A 107 kg spray drone stands on four tubular legs, and this part joins one leg to the underside of a frame corner. Legs get bent in the field, so they must come out and go back with hand tools.

The datum is the point where the leg's axis meets the corner's flat underside. The leg is a tube 40 mm outside before its powder coat, with a 1.5 mm wall, and leans outward 19° from the vertical. The front and rear legs of a side are the two ends of one bent tube, and splay 27° apart. The corner's floor is 6 mm thick there. It has three 6.6 mm holes on the line of the lean, at 1 mm outward and at 9.5 and 20 mm inward, with room above for M6 socket heads. A crossbar between the skids takes most of the spreading, so the load runs mainly along the leg: 1.6 kN in a hard landing on two legs at 3 g. Mud, spray and fertiliser get everywhere. Yearly need: 800.

The leg should bear on solid metal, with the clamp only keeping it in. I make a cup whose top is cut at 19° to sit flat under the corner. The tube's end rests on a floor 12 mm down the axis. Its ring of 181 mm² takes 1.6 kN at 9 MPa.

The bore is 40.1 mm and grips 38 mm of leg, with a 0.5 mm lead-in. Powder coat adds 0.12 mm or more to the leg's diameter and would keep it out, so the top 38 mm of each leg must be masked. The wall round it is about 3 mm, thin enough to close when two M4 screws pull a 2 mm slit together. They sit in a 16 mm wide rib on the sleeve's inward side, and one half of the rib is tapped, so there are no nuts to lose in a field.

Three M6 threads in the slanted top take the screws from the corner. The inmost is blind. As the two legs of a side splay, they can't slide out of two fixed sockets: to change them, prop up the frame, take off its top cover, and undo the crossbar's bolt on that side and both sockets' screws from above. Draw the legs off the crossbar and lower them with their sockets on, then loosen the clamps and pull the sockets off. I mill the cup and clamp from a block of 6061-T6, then the top in soft jaws, and anodise it.

The model, in build123d:

```python
"""Leg socket. The origin is the brief's datum; x runs down the leg's axis and z points outward, so the rib, at -z, faces inward."""

from collections import namedtuple
from functools import cache
from build123d import *

ADD = Mode.ADD
CUT = Mode.SUBTRACT
X, Y, Z = Vector(1, 0, 0), Vector(0, 1, 0), Vector(0, 0, 1)
PITCH = {3: 0.5, 4: 0.7, 5: 0.8, 6: 1.0, 8: 1.25}  # ISO metric coarse
CLEAR = {3: 3.4, 4: 4.5, 5: 5.5, 6: 6.6, 8: 9.0}
LEAD_IN = 0.5
LUG_W = 16
SLIT_W = 2
SLIT_D = 63
ROOT_BLEND = 8.5
LEG_LEAN = 19
CUP_D, CUP_SEAT, CUP_L, CUP_CAP, CUP_LUG, CUP_CLAMP_Z, CUP_CLAMPS, CUP_SLIT = 46, 40.1, 50, 12, -35, -30.5, (33, 44), (40, -46)
CUP_SCREWS = [(1, 0), (-9.5, 0), (-20, 0)]
Bore = namedtuple("Bore", "at way d depth kind", defaults=["drilled"])  # kind: drilled, reamed, tapped (through) or blind (tapped)


def rod(at, way, d, length, mode=ADD, end_d=None):
    with Locations(Plane(at, z_dir=way)):
        if end_d is None:
            Cylinder(d / 2, length, align=(Align.CENTER, Align.CENTER, Align.MIN), mode=mode)
        else:
            Cone(d / 2, end_d / 2, length, align=(Align.CENTER, Align.CENTER, Align.MIN), mode=mode)


def along_x(sketch, x0, x1, mode=ADD):
    extrude(Plane.YZ.offset(x0) * sketch, x1 - x0, dir=X, mode=mode)


def drill(bores):
    for b in bores:
        rod(b.at, b.way, b.d, b.depth, CUT)
        if b.kind == "blind":
            rod(b.at, b.way, b.d - PITCH[b.d], b.depth + 2 * PITCH[b.d], CUT)


def sleeve(d, blend, *ribs):
    """A round section with ribs (width, height above or below the axis) blended into it."""
    with BuildSketch() as sketch:
        Circle(d / 2)
        for width, height in ribs:
            with Locations((0, height / 2)):
                Rectangle(width, abs(height))
        fillet([v for v in sketch.vertices() if abs(Vector(v).length - d / 2) < 1e-4 and abs(v.Y) > 1], blend)
    return sketch.sketch


def slit(x, z):
    rod((x, -SLIT_W / 2, z), Y, SLIT_D, SLIT_W, CUT)


def clamp_bores(places, z, width=LUG_W):
    return [b for x in places for b in (Bore((x, width / 2, z), -Y, CLEAR[4], width / 2), Bore((x, 0, z), -Y, 4, width / 2, "tapped"))]


def down(places, z, d, depth, kind="drilled"):
    return [Bore((x, y, z), -Z, d, depth, kind) for x, y in places]


CUP_TOP = Plane(Rot(0, LEG_LEAN - 90, 0))
CUP_TOP_BORES = [*down(CUP_SCREWS[:2], 0, 6, 17.5, "tapped"), *down(CUP_SCREWS[2:], 0, 6, 12, "blind")]
CUP_BORES = [*clamp_bores(CUP_CLAMPS, CUP_CLAMP_Z), *[b._replace(at=CUP_TOP.from_local_coords(b.at), way=-CUP_TOP.z_dir) for b in CUP_TOP_BORES]]


@cache
def make_leg_socket():
    with BuildPart() as part:
        along_x(sleeve(CUP_D, ROOT_BLEND, (LUG_W, CUP_LUG)), -20, CUP_L)
        split(bisect_by=CUP_TOP, keep=Keep.BOTTOM)
        rod((CUP_CAP, 0, 0), X, CUP_SEAT, CUP_L, CUT)
        rod((CUP_L, 0, 0), -X, CUP_SEAT + 2 * LEAD_IN, LEAD_IN, CUT, CUP_SEAT)
        slit(*CUP_SLIT)
        drill(CUP_BORES)
    return part.part


result = make_leg_socket()
```
